- Holds up one side of a battery tray from a frame rod in a small indoor rover.
- Datum: the body's middle plane (y outward) and the suspension axis (z up); x 0 at the fixing screws.
- Frame rod: 8 mm, along x, at y 92, z -52. It has an M3 cross thread at x 0; the screw is 10 long and comes from below.
- Tray: underside at z -37; at y 40 it takes a 2.9 × 13 thread-forming screw from below, with 8 mm of plastic to bite in.
- The loaded tray weighs about 0.3 kg. Let one strut bear all of it, 3 N.
- Plugs are pushed in over the rod, above z -30. Nothing, screw heads included, may hang lower than z -62, for ground clearance.
- Two are needed a year.

This is a bracket that reaches 52 mm inward and 15 mm up, with a light load. It is printed in PETG on its side, so the arm's whole outline lies within each layer and bending doesn't pull layers apart. The arm is narrower than the eye, so it needs some support in the print.

The eye is 16 mm wide along the rod and 14 high, with an 8.3 mm hole. It ends at z -59. An M3 screw through it fixes the strut along the rod and against turning.

The arm is 8 mm wide and about 7 high where it leaves the eye. There, 3 N at 26 mm gives 78 / 65 mm³ = 1.2 MPa, which is little for PETG. A 13 mm round knuckle thickens the bend. The pad under the tray is 5 mm thick, which leaves 8 mm of the 13 mm screw for the tray.

CAD program (CadQuery, mm):

```python
"""Tray strut."""

import cadquery as cq

LEAD = 0.5
CLEAR_D = 3.4
ROD_HOLE_D = 8.3
ROD_LOBE = 14
LOW_ROD = (92, -52)
STRUT_W = 16
STRUT_ARM_W = 8
STRUT_SCREW_Y = 40
STRUT_PAD = 5
STRUT_KNUCKLE_AT, STRUT_KNUCKLE_D = (60, -44), 13
TRAY_Z = -34
TRAY_T = 3


def make_tray_strut():
    """Reaches in from a low rod and holds up the tray."""
    (y, z), r, pad = LOW_ROD, ROD_LOBE / 2, TRAY_Z - TRAY_T
    eye = (
        cq.Workplane("YZ", origin=(-STRUT_W / 2, 0, 0))
        .polyline([(y - 26, z), (y - r, z - r), (y + r, z - r), (y + r, z + r), (y - 26, z + r)])
        .close()
        .moveTo(y, z)
        .circle(ROD_HOLE_D / 2)
        .extrude(STRUT_W)
        .edges("|X and >Y")
        .fillet(3)
    )
    # a lead-in at each open end of the rod hole
    eye = (
        eye.faces("<X or >X")
        .edges("%CIRCLE")
        .edges(cq.selectors.RadiusNthSelector(-1))
        .chamfer(LEAD)
    )
    arm = (
        cq.Workplane("YZ", origin=(-STRUT_ARM_W / 2, 0, 0))
        .polyline([
            (STRUT_SCREW_Y - 5, pad - STRUT_PAD),
            (STRUT_SCREW_Y + 5, pad - STRUT_PAD),
            (y - 24, z),
            (y - 24, z + r),
            (STRUT_SCREW_Y + 11, pad),
            (STRUT_SCREW_Y - 5, pad),
        ])
        .close()
        .extrude(STRUT_ARM_W)
    )
    # the knuckle where the arm turns up
    knuckle = (
        cq.Workplane("YZ", origin=(-STRUT_W / 2, 0, 0))
        .moveTo(*STRUT_KNUCKLE_AT)
        .circle(STRUT_KNUCKLE_D / 2)
        .extrude(STRUT_W)
    )
    # the way for an M3 screw from below into the rod
    pin_hole = cq.Workplane("XY", origin=(0, y, z)).circle(CLEAR_D / 2).extrude(-(r + 1))
    tray_hole = cq.Workplane("XY", origin=(0, STRUT_SCREW_Y, pad)).circle(CLEAR_D / 2).extrude(-STRUT_PAD)
    return eye.union(arm).union(knuckle).cut(pin_hole).cut(tray_hole)


result = make_tray_strut()
```
